- Lower half of a radar case under a drone. The radar looks down through its floor, so no metal may lie under the antenna.
- Datum z = 0 is 22 mm above the ground on which the drone stands. Nothing may reach below z = -5.
- Antenna board: 212 × 128, underside at z = 10, held by 2.9 × 9.5 tapping screws at (±100, ±50). With what stands on it, it weighs 0.7 kg and sees 3 g: 21 N.
- Lid: its skirt is 291 × 199 inside, with cut corners. A foam seal, 3 wide, needs a flat rim at z = 48. Lid columns, 7 across, end at z = 41 at (±122, ±79) and (0, ±79), for 2.9 × 13 screws from below.
- Air pressure must equalise through a stick-on membrane, 10 across.
- Rain, splashes, -10 to +40 °C. 200 a year.

Radar waves have to pass, and posts, wells and walls must be one watertight piece. That makes it a moulding in ASA, with a floor and walls of 2.5 mm.

The walls widen from 276 × 184 near the floor to 290 × 198 at the rim. This generous taper frees the part from the mould. Between the corners each wall is sunk by 1 mm.

Six hollow columns rise from the floor to z = 41. The screws go up inside them from below, so their heads are sunk some 35 mm deep and can't catch on rubble. The closed tops meet the lid's columns and set the seal's height. Only a 3.2 mm hole pierces each, under a sealing washer.

Four posts hold the board at z = 10. Their 2.3 mm holes are blind and leave 2 mm of floor, so they can't leak. A 3 mm hole at (120, 0), beyond the board's end, lies under the membrane.

The model, in build123d:

```python
"""Radar tub."""

import math
from build123d import *

def corners(x, y, at=(0, 0)):
    return [(at[0] + i * x, at[1] + j * y) for i, j in ((1, 1), (-1, 1), (-1, -1), (1, -1))]


CASE_WALL = 2.5
TUB_FOOT, TUB_TOP, TUB_H, CASE_CUT, TUB_EDGE = (276, 184), (290, 198), 48, 11, 3
TUB_RECESS, TUB_RECESS_H, TUB_RECESS_DRAFT, TUB_BOLSTER = 1, 30, 3, 26  # each wall is sunk between the corners
BREATHER_AT = (120, 0)
BREATHER_HOLE = 3
CASE_SCREWS, COLUMN_Z = corners(122, 79) + [(0, 79), (0, -79)], 41
WELL_Z = COLUMN_Z - 3
PANEL_Z = 10
PANEL_SCREWS = corners(100, 50)
UP = (Align.CENTER, Align.CENTER, Align.MIN)
DOWN = (Align.CENTER, Align.CENTER, Align.MAX)


def case_outline(size, grow, z):
    """A rectangle with cut corners, grown all round."""
    with BuildSketch(Plane.XY.offset(z)) as sketch:
        Rectangle(size[0] + 2 * grow, size[1] + 2 * grow)
        chamfer(sketch.vertices(), CASE_CUT + grow * (2 - math.sqrt(2)))
        fillet(sketch.vertices(), max(5 + grow, 1))
    return sketch.sketch


def tub_sections(wall, sunk=0):
    return [case_outline(TUB_FOOT, -TUB_EDGE - 0.4 * wall - sunk, wall), case_outline(TUB_FOOT, -wall - sunk, TUB_EDGE + 0.5 * wall), case_outline(TUB_TOP, -wall - sunk, TUB_H)]


def tub_form(wall=0):
    with BuildPart() as form:
        loft(tub_sections(wall), ruled=True)
        length, width = (side - 2 * TUB_BOLSTER + 2 * wall for side in TUB_FOOT)
        for size in ((length, 2 * TUB_TOP[1]), (2 * TUB_TOP[0], width)):
            with BuildSketch():
                Rectangle(*size)
            extrude(amount=TUB_RECESS_H + wall, taper=TUB_RECESS_DRAFT, mode=Mode.SUBTRACT)
        loft(tub_sections(wall, TUB_RECESS), ruled=True)
    return form.part


with BuildPart() as tub:
    add(tub_form())
    add(tub_form(CASE_WALL), mode=Mode.SUBTRACT)
    with Locations(*[(x, y, 0) for x, y in CASE_SCREWS]):  # screw wells, open below
        Cone(6.6, 5.8, COLUMN_Z, align=UP)
        Cone(4.6, 3.9, WELL_Z, align=UP, mode=Mode.SUBTRACT)
        Hole(1.6, COLUMN_Z)
    with Locations(BREATHER_AT):
        Hole(BREATHER_HOLE / 2, 2 * CASE_WALL)
    with Locations(*[(x, y, PANEL_Z) for x, y in PANEL_SCREWS]):
        Cone(3.3, 3.1, PANEL_Z - 1, align=DOWN)
        Hole(1.15, PANEL_Z - 2)
    fillet(tub.edges().filter_by(GeomType.CIRCLE).filter_by_position(Axis.Z, CASE_WALL - 0.01, CASE_WALL + 0.01).filter_by(lambda e: e.is_closed and e.radius > 3), 1)

result = tub.part
```
